- We need 1,000 of these a year, two for each robot arm.
- The part closes a hollow cast arm around a cable conduit, to keep out workshop dirt of 1 mm and more (IP40).
- Datum: the inner face of the arm's wall, on the conduit's centreline.
- Conduit: flexible, 48 mm diameter, pressed against the wall by a clamp to 46 mm. Its centre is 23 mm from the wall.
- Opening to close: a window in a cast rib, centred on the conduit, 104 mm wide and reaching 56 mm from the wall, corners R16. The rib is 7 mm thick, as cast.
- Clamp: a flat plate 92 mm wide and 53 mm high, with a 46 mm slot open toward the wall. Its back is 2 mm from the rib.
- The clamp is slid along inside the arm to its place, where hands can't reach. The conduit goes in afterwards.
- No load, and no motion.

An as-cast window and a flexible conduit both vary, so the seal has to give. Closed-cell foam does, and a steel-rule die cuts the whole outline in one stroke.

The blank is 108 × 60 mm with R18 corners, 2 mm over the window on every side, so it grips the rib by its own squeeze. The hole is 46 mm for a 48 mm conduit. Below it, a 12 mm strip is pressed into a gap of 10 mm at most.

At 10 mm thick, the foam starts on the clamp's back, crosses the 2 mm gap and the 7 mm rib, and stands 1 mm beyond. It is glued to the clamp's flat back, so it travels into the arm with the clamp and needs no fitting by hand.

Where the conduit touches the wall there is no room for foam. A 16 mm mouth removes the thin sliver that would otherwise be trapped there.

The model, in FreeCAD:

```python
"""Arm bulkhead."""

import math

import FreeCAD as App
import Part
from FreeCAD import Vector

CONDUIT_D = 48
SADDLE_GRIP = CONDUIT_D - 2
ARM_WINDOW = (104, 56, 16)
BULKHEAD_T = 10
BULKHEAD_OVER = 2
BULKHEAD_MOUTH = 16


def arm_window(over=0):
    width, height, corner = ARM_WINDOW
    block = Part.makeBox(
        width + 2 * over,
        height + 2 * over,
        BULKHEAD_T,
        Vector(-width / 2 - over, -height - over, 0),
    )
    corners = [e for e in block.Edges if e.BoundBox.ZLength > BULKHEAD_T / 2]
    return block.makeFillet(corner + over, corners)


def saddle_mouth():
    """The conduit's round seat and the mouth that opens it at the top."""
    r = SADDLE_GRIP / 2
    x = BULKHEAD_MOUTH / 2
    y = -r + math.sqrt(r**2 - x**2)
    left, right = Vector(-x, y, 0), Vector(x, y, 0)
    top_right, top_left = Vector(x, r, 0), Vector(-x, r, 0)
    wire = Part.Wire([
        Part.Arc(left, Vector(0, -SADDLE_GRIP, 0), right).toShape(),
        Part.LineSegment(right, top_right).toShape(),
        Part.LineSegment(top_right, top_left).toShape(),
        Part.LineSegment(top_left, left).toShape(),
    ])
    return Part.Face(wire).extrude(Vector(0, 0, BULKHEAD_T))


bulkhead = arm_window(BULKHEAD_OVER).cut(saddle_mouth()).removeSplitter()

result = bulkhead
Part.show(result)
```
